The thumb pushes this part 7 mm down, with up to 45 N, to drive a pipette's tip-ejecting sleeve. Heights are from the handle's lower end, beside a 13.25 mm radius barrel: a channel above 78.5 mm, 11.85 to 18.55 mm from the axis with flanks at 21° that lie 11.25 mm from it, ends in shoulders that leave 10.9 mm between them, narrowing to 10.4 mm at the shelf; a shelf from 48.5 to 50.5 mm has a 3.9 mm hole 14.8 mm off the axis and, each side of it, a slot reaching 2.95 to 5.1 mm from the middle plane and 12.7 to 16.1 mm from the axis; a 4.9 mm spring stands on the shelf and needs 35 mm at rest. The sleeve's fork lies between 5.5 and 13 mm, with a 2.1 mm slot, and must pull off by hand, after which this part and its spring must stay in; the thumb reaches it at about 120 mm. Yearly need: 20,000.

A long sliding part with its own snaps suits moulded acetal. The bar runs in the channel with at least 0.2 mm all round. At rest its lower face is at 85.5 mm, which gives the spring 35 mm and lands on the shoulders after 7 mm.

A 3.6 mm rod carries the push to the fork. The shelf guides it, so its longest free length is 42.2 mm, at the end of the travel. It would buckle at π² × 2700 × 8.24 / 42.2² = 123 N, well above 45 N.

Below the rod, a 2 mm neck and a 2.7 mm barb take the fork with 0.3 mm of play. The barb's back slopes 45°, so a firm pull frees the sleeve.

Two tongues spring through the shelf's slots and hook 0.75 mm out underneath, which is the upper stop with or without the sleeve. The pad is 18 mm wide and reaches 27 mm from the axis. Pockets on the hidden side keep the walls even.

The model, in CadQuery:

```python
"""Ejector pusher. Drawn about the handle's axis, which its pad follows; z = 0 is the barb's point, at rest 3 above the handle's lower end."""

import math
import cadquery as cq

PLAY = 0.2  # on the diameter of moulded guides
SNUG = 0.1  # at the catches
EJECT = 7  # travel of the ejector
HANDLE_Z, BARREL_R = 91.5, 13.25
FLANK_ANGLE = 21
MOUTH_H = 16
ROD_X = 14.8
SHELF_Z = 48.5
SHOULDER_Z = 78.5
ROOM_R = 0.8
RIM_T = 2.5
SLEEVE_Z = 10.5
FORK_H = 7.5
SLEEVE_GAP = 0.5  # free above the sleeve, so that its fork can be pushed past the barb
PAD_Z, PAD_FRONT, PAD_END, PAD_W, PAD_END_W, PAD_WALL = 116.7, 10.7, 27, 18, 13, 1.3
PAD_SIDE = [(10, 0), (27.5, 0.3), (27.5, 3.3), (17, 5.4, 40), (10, 5.6)]  # (x, z, blend)
PAD_END_R, PAD_EDGE_R = 5.5, 0.9
BAR_FRONT, BAR_BACK, BAR_FLANK, BAR_WALL = 12.05, 18.35, 11.05, 1.7
PAD_POCKET, PAD_POCKET_DEPTH, BAR_POCKET_W, BAR_POCKET_FLOOR_W = (11, 2.2), 11, 10, 7
PUSHER_ROD_D, NECK_D, LATCH_D, LATCH_TIP_D, LATCH_L, LATCH_PLAY = 3.6, 2, 2.7, 0.6, 2.5, 0.3
TONGUE_X, TONGUE_Y, TONGUE_W, TONGUE_T, TONGUE_ROOT_T = 14.4, 5, 3, 1.3, 2.1  # y of their outer faces
TONGUE_HOOK, TONGUE_LEAD = 0.75, 3
RIM_Z = HANDLE_Z + MOUTH_H
SLEEVE_L = RIM_Z - RIM_T - SLEEVE_GAP - SLEEVE_Z
PUSHER_Z = SLEEVE_Z + SLEEVE_L - FORK_H - LATCH_L
BAR_Z = HANDLE_Z + SHOULDER_Z + EJECT


def wedge(z, height, front, back, flank, slant=FLANK_ANGLE, corner_r=ROOM_R):
    """A bar between two slanted flanks, which lie `flank` from the handle's axis."""
    angle = math.radians(slant)
    near, far = ((flank - x * math.sin(angle)) / math.cos(angle) for x in (front, back))
    return (
        cq.Workplane("XY", origin=(0, 0, z))
        .polyline([(front, -near), (back, -far), (back, far), (front, near)])
        .close()
        .extrude(height)
        .edges("|Z")
        .fillet(corner_r)
    )


def thumb_pad():
    """The pad stands on z = 0; its horns follow the barrel."""
    x, z, blend = PAD_SIDE[3]
    side = (
        cq.Workplane("XZ", origin=(0, PAD_W, 0))
        .polyline([point[:2] for point in PAD_SIDE])
        .close()
        .extrude(2 * PAD_W)
        .edges("|Y")
        .edges(cq.selectors.NearestToPointSelector((x, 0, z)))
        .fillet(blend)
    )
    barrel = (
        cq.Workplane("XY", origin=(0, 0, -8))
        .circle(BARREL_R + 1.5 * PLAY)
        .extrude(16)
        .intersect(cq.Workplane("XY").box(2 * BAR_FRONT, 30, 16))
    )
    return (
        cq.Workplane("XY")
        .polyline([(PAD_FRONT, -PAD_W / 2), (PAD_END, -PAD_END_W / 2), (PAD_END, PAD_END_W / 2), (PAD_FRONT, PAD_W / 2)])
        .close()
        .extrude(8)
        .edges("|Z")
        .edges(">X")
        .fillet(PAD_END_R)
        .intersect(side)
        .faces()
        .filter(lambda f: abs(f.normalAt().z) < 0.01 and f.Center().x > PAD_FRONT + 1)
        .edges()
        .filter(lambda e: abs(e.tangentAt(0.5).z) < 0.5)
        .fillet(PAD_EDGE_R)
        .cut(barrel)
    )


shoulder, bar, pad = LATCH_L + FORK_H + LATCH_PLAY, BAR_Z - PUSHER_Z, HANDLE_Z + PAD_Z - PUSHER_Z
neck, barb, rod, ramp_top = NECK_D / 2, LATCH_D / 2, PUSHER_ROD_D / 2, LATCH_L + SNUG / 2
hook, inner = HANDLE_Z + SHELF_Z - PUSHER_Z, TONGUE_Y - TONGUE_T

# Pointed barb, neck and rod; the barb's 45 degree back lets a firm pull take the sleeve off
outline = [(0, 0), (LATCH_TIP_D / 2, 0), (barb, ramp_top - (barb - neck)), (neck, ramp_top), (neck, shoulder), (rod, shoulder), (rod, bar), (0, bar)]
pusher = (
    cq.Workplane("XZ", origin=(ROD_X, 0, 0))
    .polyline(outline)
    .close()
    .revolve(360, (0, 0, 0), (0, 1, 0))
    .union(wedge(bar, pad - bar + 1, BAR_FRONT, BAR_BACK, BAR_FLANK))
    .union(thumb_pad().translate((0, 0, pad)))
)

# Two tongues hook under the handle's shelf: the upper stop, which keeps pusher and spring in when the sleeve is off
tongue = (
    cq.Workplane("YZ", origin=(TONGUE_X - TONGUE_W / 2, 0, 0))
    .polyline([
        (TONGUE_Y - TONGUE_ROOT_T, bar), (inner, hook), (inner, hook - TONGUE_LEAD), (inner + TONGUE_T / 2, hook - TONGUE_LEAD),
        (TONGUE_Y + TONGUE_HOOK, hook - 0.6), (TONGUE_Y + TONGUE_HOOK, hook), (TONGUE_Y, hook), (TONGUE_Y, bar),
    ])
    .close()
    .extrude(TONGUE_W)
)
pusher = pusher.union(tongue).union(tongue.mirror("XZ"))

# Pockets from the hidden side keep the walls even
pocket = (pad - bar - 2 * BAR_WALL) / 2
for start in (bar + BAR_WALL, pad - pocket):
    pusher = pusher.cut(
        cq.Workplane("YZ", origin=(BAR_FRONT, 0, start + pocket / 2))
        .rect(BAR_POCKET_W, pocket)
        .workplane(offset=BAR_BACK - BAR_FRONT - BAR_WALL)
        .rect(BAR_POCKET_FLOOR_W, pocket - 0.2)
        .loft()
    )
pusher = pusher.cut(
    cq.Workplane("YZ", origin=(BAR_FRONT, 0, pad + PAD_WALL + PAD_POCKET[1] / 2))
    .rect(*PAD_POCKET)
    .extrude(PAD_POCKET_DEPTH, taper=2.5)
)

result = pusher
```
